A steel hammer head breaks ice off a galvanised wire and also touches the bare strands at every turn. It needs a pad that cracks ice but does not mark them. Places are from the hammer's pivot.

- Steel head: 41 to 63.5, 18 wide, 16 thick, tip corners R5. Each side has a hollow at 50, 1.5 deep, R6.
- With the pad, the tip runs on a radius of 68.5 and the head is 26 wide.
- The wire runs parallel to the pivot, so it meets only tip and sides. It can reach 24 back from the tip.
- At 1 mm of wear the hammer is changed. Steel must still be well covered.
- About ten blows a second, 600 rpm, -15 °C, wet.
- 100 a year.

Tough polyurethane of 60 Shore D is hard enough to crack ice, softer than zinc and steel, and does not go brittle in frost. It is moulded straight onto the primed head, so there is no joint to work loose.

The pad wraps the tip and both sides from 41 outward, 27.5 in all against the 24 that the wire can reach. It is 4 thick on the sides and 5 at the middle of the tip, so about 3 is left when the hammer is changed. The two flat faces stay bare, because the wire never meets them. The material fills the hollows in the steel, which hold it against flying outward even if the bond fails. But they run straight through from face to face, so they don't hold it along the pivot: with the hollows alone, a loose pad can slide off sideways and leave bare steel to strike the strands. A 5 mm plug of the pad's own material therefore runs through the steel from hollow to hollow, at 50 on the middle plane, and holds the pad that way too. The steel head's designer is asked for the 5 mm hole that it fills.

The tip follows the 68.5 radius, and the outer corners are rounded by 2. The mould parts on the head's middle plane, with 1 degree of draft each way.

The model, in OpenSCAD:

```openscad
// Hammer pad.  It cracks ice, and is all that meets the strands, even where the wire reaches 24 back from the tip.
// The hammer is changed at 1 mm of wear.

$fn = 96;

CRANK_W = 18;
HAMMER_L = 68.5;
HEAD_W = 26;
HEAD_T = 16;
HEAD_FROM = 41;
HEAD_WAIST = [50, 1.5, 6];  // along, deep, radius
PAD_DRAFT = 1;
PLUG_D = 5;  // fills the steel head's hole from hollow to hollow
PAD_T = (HEAD_W - CRANK_W) / 2;
SIDES = [-1, 1];
HEAD_R = 2;  // corners of the head
TIP_R = 5;  // corners of the hammer's tip
eps = 0.01;

module hammer_outline() {
    along = HEAD_WAIST[0];
    deep = HEAD_WAIST[1];
    r = HEAD_WAIST[2];
    difference() {
        hull() {
            circle(CRANK_W / 2);
            for (side = SIDES)
                translate([HAMMER_L - PAD_T - 1 - TIP_R, side * (CRANK_W / 2 - TIP_R)])
                    circle(TIP_R);
        }
        for (side = SIDES)
            translate([along, side * (CRANK_W / 2 + r - deep)])
                circle(r);
    }
}

module head_outline() {
    offset(r = HEAD_R) offset(delta = -HEAD_R)
        intersection() {
            translate([HEAD_FROM, -HEAD_W / 2])
                square([HAMMER_L + 1 - HEAD_FROM, HEAD_W]);
            circle(HAMMER_L, $fn = 360);
        }
}

// widest at mid-height, drafted towards both faces
module head() {
    hull() {
        linear_extrude(eps, center = true)
            head_outline();
        for (side = SIDES)
            translate([0, 0, side * (HEAD_T - eps) / 2])
                linear_extrude(eps, center = true)
                    offset(delta = -HEAD_T / 2 * tan(PAD_DRAFT))
                        head_outline();
    }
}

union() {
    difference() {
        head();
        linear_extrude(HEAD_T + 2 * eps, center = true)
            hammer_outline();
    }
    // the plug keeps a loose pad from sliding off along the pivot
    translate([HEAD_WAIST[0], 0, 0])
        rotate([90, 0, 0])
            cylinder(h = CRANK_W, d = PLUG_D, center = true);
}
```
